This is the fixed core of a small underwater thruster. It carries the motor's stator and the shaft's bushes, and holds them central in a duct. z runs ahead along the shaft.

- Stator: bore 10 mm, from z = -16 to -2, with a key slot. Its 6 mm lead runs forward, 11.5 mm from the axis.
- Magnet bell: 35 mm across, turning behind z = -1.
- Shaft 4.9 mm, in two flanged bushes: 7 mm outside, 4 mm long, flanges 11 x 1 mm. The rotor's boss ends at z = -18.2; a 12 mm collar with a radial set screw starts at z = 10.1.
- Nose cone: 40 mm across, seats at z = 15, two 2.9 mm tapping screws 29 mm apart.
- Duct: bore 78 mm, four radial M3 screws at z = -1, 90° apart, in pockets 8.4 mm wide that reach a radius of 43.6 mm.
- Thrust 51 N, torque 0.6 N m at peak. Sea water flows past.
- 120 a year.

Hub, bearing tube and arms are one piece, so both bushes share one bore. The shape has undercuts all round and only 120 are needed, so I print it in PA12 powder and ream the bush seat to 7 mm.

The tube is 9.7 mm outside, which leaves a bond line in the stator. Its wall is 1.35 mm, and 0.6 N m twists it to about 4.6 MPa. A shoulder at z = -2 and a key 1.6 mm wide locate the stator.

Four oval arms lie edge-on to the flow. At the hub they are 14 mm deep and 4.4 mm thick. A quarter of the thrust, 13 N at 23 mm, bends them to about 3.5 MPa.

Each arm ends in a tab 8 mm wide with a hole for an M3 insert, since threads in bare nylon would wear each time the duct comes off. The 4 mm web has a 7 mm hole for the lead, and a notch in the hub lets a key reach the collar's set screw.

CAD program (FreeCAD, mm):

```python
"""Thruster base. Hub, bearing tube and four streamlined arms with tabs for the nozzle."""

import math

import FreeCAD as App
import Part
from FreeCAD import Vector

HUB_R = 20
HUB_WALL = 3
BASE_L = 15
WEB_Z = (5, 9)
TUBE_END = -17
STATOR_SEAT = 10
BUSH_D = 7
TAB_R, TAB_W, TAB_Z, TAB_SCREW_Z, TAB_SCREW_R = (39, 43.5), 8, (-7, 5), -1, 46
NOZZLE_R = 48.5
NOSE_SCREW_X = 14.5
LEAD_Y = 11.5
STATOR_Z = (-16, -2)
STATOR_BOND = 0.15
STATOR_KEY, LEAD_WAY, INSERT, INSERT_R = (1.6, 0.9), 7, (4, 4), 43.4
SET_SCREW_TURN = -45
X, Y, Z = Vector(1, 0, 0), Vector(0, 1, 0), Vector(0, 0, 1)
ARM_SEATS = [
    App.Placement(Vector(), App.Rotation(Z, a))
    * App.Placement(Vector(TAB_SCREW_R, 0, TAB_SCREW_Z), App.Rotation(Y, 90))
    for a in (0, 90, 180, 270)
]
ARM_INSERTS = [seat * App.Placement(Vector(0, 0, INSERT_R - TAB_SCREW_R), App.Rotation()) for seat in ARM_SEATS]


def foil(radius, z, chord, thickness, pitch=90):
    """An oval section square to the x axis, its chord at that angle to the plane of rotation."""
    center = Vector(radius, 0, z)
    along = App.Rotation(X, pitch).multVec(Y)
    across = App.Rotation(X, pitch).multVec(Z)
    section = Part.Ellipse(center + along * (chord / 2), center + across * (thickness / 2), center)
    return Part.Wire(section.toShape())


arm = Part.makeLoft(
    [foil(HUB_R - 2, BASE_L / 2, BASE_L - 1, 4.4), foil(TAB_R[0] + 1, TAB_SCREW_Z, 10, 6)], True, False
)
tab_h = TAB_Z[1] - TAB_Z[0]
tab = Part.makeCylinder(TAB_R[1], tab_h, Vector(0, 0, TAB_Z[0]))
tab = tab.cut(Part.makeCylinder(TAB_R[0], tab_h, Vector(0, 0, TAB_Z[0])))
tab = tab.common(Part.makeBox(NOZZLE_R, TAB_W, tab_h, Vector(0, -TAB_W / 2, TAB_Z[0])))
arm = arm.fuse(tab).removeSplitter()

base = Part.makeCylinder(HUB_R, BASE_L)
base = base.multiFuse([arm.rotated(Vector(), Z, a) for a in (0, 90, 180, 270)]).removeSplitter()
base = base.cut(Part.makeCylinder(HUB_R - HUB_WALL, WEB_Z[0]))
base = base.cut(Part.makeCylinder(HUB_R - HUB_WALL, BASE_L, Vector(0, 0, WEB_Z[1])))

bosses = []
for x in (-NOSE_SCREW_X, NOSE_SCREW_X):
    bosses.append(Part.makeCylinder(3.6, BASE_L, Vector(x, 0, 0)))
    bosses.append(Part.makeBox(3, 7.2, BASE_L, Vector(min(x, x + math.copysign(3, x)), -3.6, 0)))
base = base.multiFuse(bosses).removeSplitter()
for x in (-NOSE_SCREW_X, NOSE_SCREW_X):
    base = base.cut(Part.makeCylinder(1.15, 11, Vector(x, 0, BASE_L - 11)))

tube = [
    Part.makeCylinder(STATOR_SEAT / 2 + 1.5, WEB_Z[0] - STATOR_Z[1], Vector(0, 0, STATOR_Z[1])),
    Part.makeCylinder(STATOR_SEAT / 2 - STATOR_BOND, WEB_Z[0] - TUBE_END, Vector(0, 0, TUBE_END)),
    # key for the stator
    Part.makeBox(
        STATOR_SEAT / 2 + STATOR_KEY[1],
        STATOR_KEY[0],
        STATOR_Z[1] - STATOR_Z[0],
        Vector(0, -STATOR_KEY[0] / 2, STATOR_Z[0]),
    ),
]
base = base.multiFuse(tube).removeSplitter()

through = BASE_L - TUBE_END + 2
base = base.cut(Part.makeCylinder(BUSH_D / 2, through, Vector(0, 0, TUBE_END - 1)))  # reamed H7
base = base.cut(Part.makeCylinder(LEAD_WAY / 2, through, Vector(0, LEAD_Y, TUBE_END - 1)))
for place in ARM_INSERTS:
    # runs out through the outer face of the tab
    hole = Part.makeCylinder(INSERT[0] / 2, INSERT[1] + 2, Vector(0, 0, -INSERT[1] - 1))
    base = base.cut(hole.transformed(place.toMatrix()))

# way for the key to the collar
way = Part.makeBox(3 * HUB_WALL, 4, 8, Vector(HUB_R - 3 * HUB_WALL / 2, -2, BASE_L - 4))
base = base.cut(way.rotated(Vector(), Z, SET_SCREW_TURN))

result = base.removeSplitter()
Part.show(result)
```
